- The lid that closes the top of a sumo robot's twelve-sided cone and carries its start button. One per robot, 20 a year.
- Datum: the disc's centre and its top face.
- Twelve panels, 30° apart, slope down from it at 36°. Their ends are 2.4 mm thick and cut square to the slope, with the outer edge level with the top face and 42 mm from the centre. All are cemented on.
- Filler closes gaps of up to 2 mm at the corners between panels.
- The button is 3.5 mm in diameter, 38.3 mm from the centre, and must move freely.
- A block holding the button's board is cemented underneath. It is 8 mm wide and 22 mm long with round ends, centred 21.8 mm from the centre on the button's side. Its upper face must sit 1.6 mm below the top face, because that sets the button's height.
- Loads: a finger, and the 500 g robot lying on its back.

Two heights matter here: the panels' ends and the block's seat. Both are cut from one side, with the polycarbonate sheet lying on its outer face. The seat's 1.6 mm is then measured from that face, and the sheet's thickness tolerance doesn't reach the button.

The sheet is 2.4 mm thick. The panels' ends reach 1.94 mm below the top face, so the edge covers their full height. Twelve flats under the edge lean to match the square-cut ends. Above them the disc stays round at 42 mm radius, leaving about 1.5 mm at each corner for the filler. About two thirds of each panel's end therefore meets a flat, but just under half at the button, where the notch cuts through the flat. The rest is left to the filler, which must stay out of the notch.

The block's pocket is 0.8 mm deep and 0.1 mm wider than the block, for cement. Its round ends suit a rotating cutter. The button sits in a notch 4.3 mm wide that runs in from the edge and leaves 0.4 mm round the button. Between notch and pocket, 3.3 mm of full-thickness sheet remains.

The model, in build123d:

```python
"""Top disc. Top face on z = 0. Twelve flats under the edge seat on the facets' upper ends."""

import math
from build123d import *

DOWN = (Align.CENTER, Align.CENTER, Align.MAX)
SHEET = 2.4  # polycarbonate of shell and chassis
SKIN = 1.6  # what a pocket leaves of a facet or the top disc; it is cut from the outer face's zero, so the sheet's tolerance drops out
FACETS = 12
TOP_R = 42  # centre to the middle of a facet's upper edge; also the radius of the top disc
SLOPE = 36
SIN, COS, TAN = (f(math.radians(SLOPE)) for f in (math.sin, math.cos, math.tan))
NOTCH_W = 4.3
POCKET_PLAY = 0.1  # in all, for the cement
START_X = -38.3
START_HOLES = (9.5, 23.5)
START_BLOCK_W = 8
START_BLOCK_X, START_PITCH = sum(START_HOLES) / 2, START_HOLES[1] - START_HOLES[0]

with BuildPart() as disc:
    Cylinder(TOP_R, SHEET, align=DOWN)
    with BuildSketch(Plane.XZ, mode=Mode.PRIVATE) as seat:
        Polygon((TOP_R - SHEET * TAN, -SHEET), (TOP_R + 1, -SHEET), (TOP_R + 1, 0), (TOP_R, 0), align=None)
    flat = extrude(seat.sketch, amount=TOP_R / 3, both=True, mode=Mode.PRIVATE)
    with PolarLocations(0, FACETS):
        add(flat, mode=Mode.SUBTRACT)
    with BuildSketch():
        SlotCenterPoint((-TOP_R, 0), (START_X, 0), NOTCH_W)  # notch for the start button
    extrude(amount=-SHEET, mode=Mode.SUBTRACT)
    with BuildSketch(Plane.XY.offset(-SKIN)):  # pocket for the start block
        with Locations((START_X + START_BLOCK_X, 0)):
            SlotCenterToCenter(START_PITCH, START_BLOCK_W + POCKET_PLAY)
    extrude(amount=-SHEET, mode=Mode.SUBTRACT)

result = disc.part
```
